- Turns the chuck of a rotary drill head; 50 mm drill rods pass through it.
- Datum: the rear face of the front bearing's inner ring, z toward the rear.
- Two taper roller bearings of 80 bore: front from -26 to 0, rear from 112 on. A shaft seal for 80 runs at 143 to 153, and the gear cover ends at 156.
- Gear wheel: 84 bore, from 8 to 58, with two opposite keyways. A spacer fills the way to the rear bearing.
- Chuck hub: 76 bore, from -115 to -56, with two opposite keyways. A lock nut M72 × 2, 13 long, holds it from the front. The chuck's jaws begin at -133.
- Thrust ring: 94 over 80, from -56 to -26, between the chuck's hub and the front bearing's inner ring. An O-ring in its bore seals on the spindle at -36.
- All keys are 14 × 9 × 45.
- Loads: 1,340 N m; 120 kN of pull through the nut; 90 kN of push, which arrives on the front bearing's inner ring and must go on to the gear wheel.
- 80 a year.

Rods must pass, so the spindle is a tube. A bore of 54 leaves 2 round the rod. I turn it from thick 42CrMo4 tube, induction-harden the journals, and grind them with the seats in one holding, so that chuck and wheel run true.

It is 286 long: 76 across at the chuck, 80 in both bearings and 84 under the wheel, with a 96 collar between 0 and 8. Under pull the collar pushes on the front bearing; under push it passes the force on to the wheel, which is clamped against its other side. Grinding leaves a radius in a plain corner, and one of 0.5 would hold the wheel up to 0.5 off the collar. So the wheel's seat has a relief groove at the collar, 2 wide and 0.3 deep, which ends 0.5 short of the keyways.

The relief behind the nut's thread is the thinnest ring, 69 over 54: 120 kN give 83 MPa.

I use two keys at each seat. On the chuck's seat a single one would press on its hub with about 325 MPa; two never share evenly and count as one and a half, which leaves about 217. Their keyways are 5.5 deep and leave 5.5 of wall at the nose. Counting only the metal inside their floors, 1,340 N m give 47 MPa of shear.

The part in CadQuery (millimetres):

```python
"""Spindle. z points to the rear; the brief's datum, the rear face of the front bearing's inner ring, lies at z = 344."""

import cadquery as cq

CASE_X = 300
COVER_X = 500
MAIN_BEARING = (80, 140, 28.25, 26, 22, 2.5, 2, 14.1, 21, 15.996, 14.195, -202.961, 224.28)
SHOULDERS = (344, 456)  # z of the faces that the bearings' inner rings sit against
GEAR_SEAT = 84
WHEEL_X = 352
WHEEL_W = 50
RELIEF = (2, 0.3)  # width and depth of the groove at the collar, in which the grinding of the wheel's seat runs out
KEY_L = 45
WHEEL_KEY_X = WHEEL_X + WHEEL_W / 2
NOSE_KEY_X = 259
CHUCK_X = 87
CHUCK_L = 124
BACK_X = CHUCK_X + CHUCK_L
NUT_SEAT = 18
HUB_END = CASE_X - 2
SPINDLE_NOSE, NOSE_D, NUT_THREAD, SPINDLE_BORE = BACK_X + 3, 76, (72, 2), 54
THRUST_X = (HUB_END - 10, SHOULDERS[0] - MAIN_BEARING[3])


def half_section(points):
    """(r, z) points of a turned piece; a third number at a corner is its chamfer."""
    path = []
    for before, p, after in zip([points[-1], *points], points, [*points[1:], points[0]]):
        if len(p) > 2:
            here = cq.Vector(*p[:2])
            for q in (before, after):
                corner = here + (cq.Vector(*q[:2]) - here).normalized() * p[2]
                path.append((corner.x, corner.y))
        else:
            path.append(p)
    return cq.Workplane("XZ").polyline(path).close()


def keyway(w, length, floor, z):
    """A round-ended keyway (DIN 6885) in the +x side of a shaft; floor is its distance from the axis."""
    return cq.Workplane("YZ", origin=(floor, 0, z)).slot2D(length, w, 90).extrude(8)


KEY_SEATS = [(GEAR_SEAT, WHEEL_KEY_X), (NOSE_D, NOSE_KEY_X)]
THREAD_END, NOSE_X = SPINDLE_NOSE + 11, (BACK_X + NUT_SEAT + 0.5, THRUST_X[0] + 1)

journal, thread, bore = MAIN_BEARING[0] / 2 + 0.01, NUT_THREAD[0] / 2, SPINDLE_BORE / 2
nose = [(thread, SPINDLE_NOSE, 1.2), (thread, THREAD_END), (thread - 1.5, THREAD_END), (thread - 1.5, NOSE_X[0]), (NOSE_D / 2 - 0.02, NOSE_X[0]), (NOSE_D / 2 - 0.02, NOSE_X[1]), (journal, NOSE_X[1], 1.2)]
seat = GEAR_SEAT / 2 - 0.02
relief = [(seat - RELIEF[1], WHEEL_X), (seat - RELIEF[1], WHEEL_X + RELIEF[0]), (seat, WHEEL_X + RELIEF[0])]
middle = [(journal, SHOULDERS[0]), (48, SHOULDERS[0]), (48, WHEEL_X), *relief, (seat, WHEEL_X + WHEEL_W - 1, 1), (journal, WHEEL_X + WHEEL_W - 1)]
spindle = half_section([(bore, SPINDLE_NOSE, 1), *nose, *middle, (journal, COVER_X, 1.5), (bore, COVER_X, 1)]).revolve(360, (0, 0), (0, 1))
for d, z in KEY_SEATS:
    for turn in (0, 180):
        spindle = spindle.cut(keyway(14, KEY_L, d / 2 - 5.5, z).rotate((0, 0, 0), (0, 0, 1), turn))

result = spindle
```
